Close the ABS dust and water tank of a mopping robot for good, leaving one opening for each. Datum: floor under the robot's centre, y forward.

The tank's rim is at z 68.1: outer radius 174.5 with a 2.3 wall, front wall 1.8 thick at y −90, partitions 1.4 thick at x −35 and ±108. Along the middle of the walls round both chambers runs a ridge for welding, 1 wide at its foot and 0.4 high, so its tip is at z 68.5. The water side is x −108 to −35, the dust side x −35 to 108. The joint must hold water. The robot's deck passes over at z 72.5, and its outer rim, beyond radius 172.8, comes down to z 71.

A lid with a soft lip seal closes the dust side. It needs a straight opening from z 68.5 to 64, corners (−26, −112), (94, −112), (94, −126), (40, −155), (−26, −155), radius 5, and a recess for its 2 mm flange. A silicone plug, flange 22 × 2, neck 16.6, closes the water side at (−72, −118).

At both sides, latches slide inward at mid height z 41. Guide their front edge at y −97.4, and stop their pads, y −112 and −101, at x ±118.4. 100,000 a year.

Since it never opens again, I weld it: ABS, like the tank, so ultrasound can join them without glue or gasket. The ridge on the tank's walls melts and makes the seam. The plate is 2 thick, z 68.5 to 70.5 as it is put on, and sinks by up to 0.4 in the weld. Even before that it passes 2 mm under the deck, but only 0.5 under the deck's rim, so it must not grow thicker.

A lip 1.3 thick and 2.4 deep drops inside the walls of each chamber. It centres the top before the weld and stiffens the plate along the seam.

Both openings have recesses 2 deep, so lid and plug finish flush and can't catch on the deck. Below the recess a collar with a 1.8 wall gives the lid's lip a straight face down to z 64. The filler's collar is 16 inside, so the plug's neck is squeezed by 0.6. It reaches down to z 61.5, which is as high as the water fills.

The latches are fitted before the top, so the top can also hold them. Ribs hang from it as the upper guides and as end stops for the 3 mm of travel. Everything lies along the pull.

CAD program (CadQuery, mm):

```python
"""Tank top."""

import math
import cadquery as cq

DRAFT = 0.6
BODY_R = 175
TANK_Y = -90
FILTER_Z = (23, 61)
TANK_RIM = 68.5
TANK_TOP = 70.5
LATCH_Y = -106.5
LATCH_Z = 41
LATCH_W = 18
LATCH_X, LATCH_TRAVEL, POCKET_X, DIVIDER_X, FILL_AT = 122, 3, 109, -35, (-72, -118)
LATCH_GUIDE_Y = LATCH_Y + LATCH_W / 2 + 0.1
LATCH_PADS = (LATCH_Y - 5.5, LATCH_Y + 5.5)
COLLAR_Z = FILTER_Z[1] + 3


def level(z):
    return cq.Workplane("XY", origin=(0, 0, z))


def segment(r, x0, x1, y, z0, z1):
    """The part of a disc between x0 and x1 and in front of y, extruded from z0 to z1."""
    xm = (x0 + x1) / 2
    return (
        level(z0)
        .moveTo(x0, y)
        .lineTo(x1, y)
        .lineTo(x1, -math.sqrt(r**2 - x1**2))
        .threePointArc((xm, -math.sqrt(r**2 - xm**2)), (x0, -math.sqrt(r**2 - x0**2)))
        .close()
        .extrude(z1 - z0)
    )


def chambers(inset, z0, z1):
    """Both chambers, so far inside the middle lines of their walls."""
    r, x, y = BODY_R - 1.7 - inset, POCKET_X - 0.8 - inset, TANK_Y - 0.9 - inset
    left = segment(r, -x, DIVIDER_X - inset, y, z0, z1)
    right = segment(r, DIVIDER_X + inset, x, y, z0, z1)
    return left.union(right)


def dust_opening(more, z0, z1, draft=DRAFT):
    points = [
        (-26 - more, -112 + more),
        (94 + more, -112 + more),
        (94 + more, -126 - more),
        (40 + more / 3, -155 - more),
        (-26 - more, -155 - more),
    ]
    outline = cq.Sketch().polygon(points + points[:1]).vertices().fillet(max(5 + more, 1.2)).reset()
    return level(z0).placeSketch(outline).extrude(z1 - z0, taper=draft)


def fill_opening(d, z0, z1, draft=DRAFT):
    return level(z0).moveTo(*FILL_AT).circle(d / 2).extrude(z1 - z0, taper=draft)


ledge = TANK_TOP - 2
top = segment(BODY_R - 0.5, -148.5, 148.5, TANK_Y - 0.5, TANK_RIM, TANK_TOP).union(
    level(TANK_RIM).center(0, TANK_Y - 0.5).rect(2 * 148.4, 1).extrude(TANK_TOP - TANK_RIM)
)

# A locating lip round each chamber, collars, and the latches' guides and stops
lip = chambers(1.35, TANK_RIM, TANK_RIM - 2.4).cut(chambers(2.65, TANK_RIM, TANK_RIM - 2.4))
guide_end = TANK_Y - 2.6
guides = (
    level(TANK_RIM)
    .pushPoints([(side * (LATCH_X - 3.6), (LATCH_GUIDE_Y + guide_end) / 2) for side in (-1, 1)])
    .rect(2, guide_end - LATCH_GUIDE_Y)
    .extrude(LATCH_Z + 6.5 - TANK_RIM, taper=DRAFT)
)
stop_x0, stop_x1 = POCKET_X + 3, LATCH_X - LATCH_TRAVEL - 0.3
stops = (
    level(TANK_RIM)
    .pushPoints([(side * (stop_x0 + stop_x1) / 2, y) for side in (-1, 1) for y in LATCH_PADS])
    .rect(stop_x1 - stop_x0, 2)
    .extrude(LATCH_Z - 3 - TANK_RIM, taper=DRAFT)
)
top = (
    top.union(lip)
    .union(dust_opening(4.6, TANK_RIM, ledge - 1.6, 0))
    .union(fill_opening(26, TANK_RIM, ledge - 1.6, 0))
    .union(dust_opening(1.8, ledge - 1.6, COLLAR_Z))
    .union(fill_opening(19.6, ledge - 1.6, ledge - 7))
    .union(guides)
    .union(stops)
    .cut(dust_opening(3, TANK_TOP, ledge, 0))
    .cut(fill_opening(22.6, TANK_TOP, ledge, 0))
    .cut(dust_opening(0, ledge, ledge - 7))
    .cut(fill_opening(16, ledge, ledge - 7))
)

result = top
```
